Each phase of a plug-in feeder unit needs a contact that slides onto a 6.35 mm thick bus bar, edge on and up to 6 mm off centre, and carries 150 A with at most 65 K of rise; 6,000 a year. It grips the bar 44 mm from its seat, and a separate steel spring, held there by a 3 mm rivet, closes it from outside so that 70 N bears on each side of the bar; dry, with friction 0.5, the push should stay near 100 N. The seat lies 4 mm above the floor of an insulating pocket, 42 mm wide and 25 mm high there, closing in by 1 degree a side, and must leave 2.5 mm of vertical float; above it, beyond a 27 mm wide notch, two 27 mm² leads are welded on at 11 mm pitch over 14 mm.

Current sets the sections, and the push sets the angles. The part is a U of 2 mm CuCr1Zr, which conducts well and stays springy when warm. At 6,000 a year it is stamped and formed, then tinned, with the tab left bare for welding.

- **Arms:** 16 mm wide at the throat, they give 2 x 2 x 16 = 64 mm², or 2.3 A/mm².
- **Tab, 24 x 24 mm:** 48 mm² carries 3.1 A/mm², with room for both welds.
- **Throat:** formed 5 mm open, it must spread for the 6.35 mm bar and so grips it.
- **Ramp, 8 degrees over 12 mm:** the dry push is 2 x 70 x tan(8° + 26.6°) = 97 N. At 20 degrees it would be about 148 N.
- **Mouth:** flared 35 degrees, it is 19 mm wide with the spring on and gathers a bar 6.3 mm off centre.
- **Root, 22 mm high:** this leaves the 2.5 mm float.

The model, in CadQuery:

```python
"""Stab. The jaw with a tab for two leads. z points from the seat toward the bus bar and y up, so REARWARD is upward here."""

from math import cos, radians, sin, tan
import cadquery as cq

CORNER_R = 1
M3 = 3
CLEAR = {M3: 3.2}
STAB_T, STAB_R, STAB_ROOT, STAB_NECK, STAB_LEAN = 2, 3, 22, 16, 19
STAB_GAP, STAB_SHOULDER, STAB_THROAT = 5, 9, 44
STAB_RAMP, STAB_RAMP_ANGLE = 12, 8  # the bar spreads the jaw on this shallow stretch
STAB_FLARE, STAB_FLARE_ANGLE = 11, 35  # the mouth, 19 wide with the spring on, gathers a bar that is 6.3 off its middle
STAB_TAB = (24, 24)
REARWARD = (0, 1, 0)


def bent(path, thickness, radius, half_width):
    """A sheet that is bent along the middle line path in XZ, with that inner radius."""
    points = [cq.Vector(p) for p in path]
    ways = [(b - a).normalized() for a, b in zip(points, points[1:])]
    faces = {1: [], -1: []}
    bends = []
    for point, before, after in zip(points, ways[:1] + ways, ways + ways[-1:]):
        mitre = cq.Vector(0, 0, 1).cross(before + after) * (thickness / 2 / (1 + before.dot(after)))
        turn = before.cross(after).z
        for hand, corners in faces.items():
            corner = point + mitre * hand
            corners.append((corner.x, corner.y))
            if abs(turn) > 1e-6:
                bends.append((corner.x, corner.y, radius if turn * hand > 0 else radius + thickness))
    sheet = (
        cq.Workplane("XZ")
        .polyline(faces[-1] + faces[1][::-1])
        .close()
        .extrude(half_width, both=True)
    )
    for x, z, r in bends:
        sheet = sheet.edges(cq.selectors.NearestToPointSelector((x, 0, z))).fillet(r)
    return sheet


_LEAN, _RAMP, _FLARE = radians(STAB_LEAN), radians(STAB_RAMP_ANGLE), radians(STAB_FLARE_ANGLE)
THROAT_X = STAB_GAP / 2 + STAB_T + STAB_R - (STAB_R + STAB_T / 2) * cos((_RAMP - _LEAN) / 2) / cos((_RAMP + _LEAN) / 2)


def arm_x(z):
    """The middle of a stab's arm at that height."""
    return THROAT_X + (STAB_THROAT - z) * tan(_LEAN)


def jaw():
    """A U whose arms lean in on the bus bar, each with a ramp and a flared tip. Origin: under the middle of its floor."""
    # Drawn as formed, 5 open: its spring closes it to 3.6, and the bar opens it to 6.35
    mid, root = STAB_T / 2, STAB_ROOT / 2
    throat, lead_in = cq.Vector(THROAT_X, STAB_THROAT), STAB_RAMP + STAB_FLARE
    knee = throat + cq.Vector(sin(_RAMP), cos(_RAMP)) * STAB_RAMP
    arm = [(arm_x(mid), mid), throat, knee, knee + cq.Vector(sin(_FLARE), cos(_FLARE)) * STAB_FLARE]
    shoulder, neck, beyond = [(z - mid) / cos(_LEAN) for z in (STAB_SHOULDER, STAB_THROAT - STAB_R, STAB_THROAT + lead_in)]

    # the arm tapers toward the throat
    taper = (
        cq.Workplane(cq.Plane((arm_x(mid), 0, mid), REARWARD, (cos(_LEAN), 0, sin(_LEAN))))
        .polyline([(root, shoulder), (root, beyond), (STAB_NECK / 2, beyond), (STAB_NECK / 2, neck)])
        .close()
        .extrude(lead_in, both=True)
    )
    side = bent([(0, mid), *arm], STAB_T, STAB_R, root).cut(taper).cut(taper.mirror("XZ"))
    hole = cq.Workplane("XY").circle(CLEAR[M3] / 2).extrude(STAB_T)
    return side.union(side.mirror("YZ")).cut(hole)


root = STAB_ROOT / 2
tab = (
    cq.Workplane("XY", origin=(0, root, 0))
    .box(STAB_TAB[0], STAB_TAB[1], STAB_T, centered=(True, False, False))
    .edges("|Z and >Y")
    .fillet(CORNER_R)
)

result = jaw().union(tab)
```
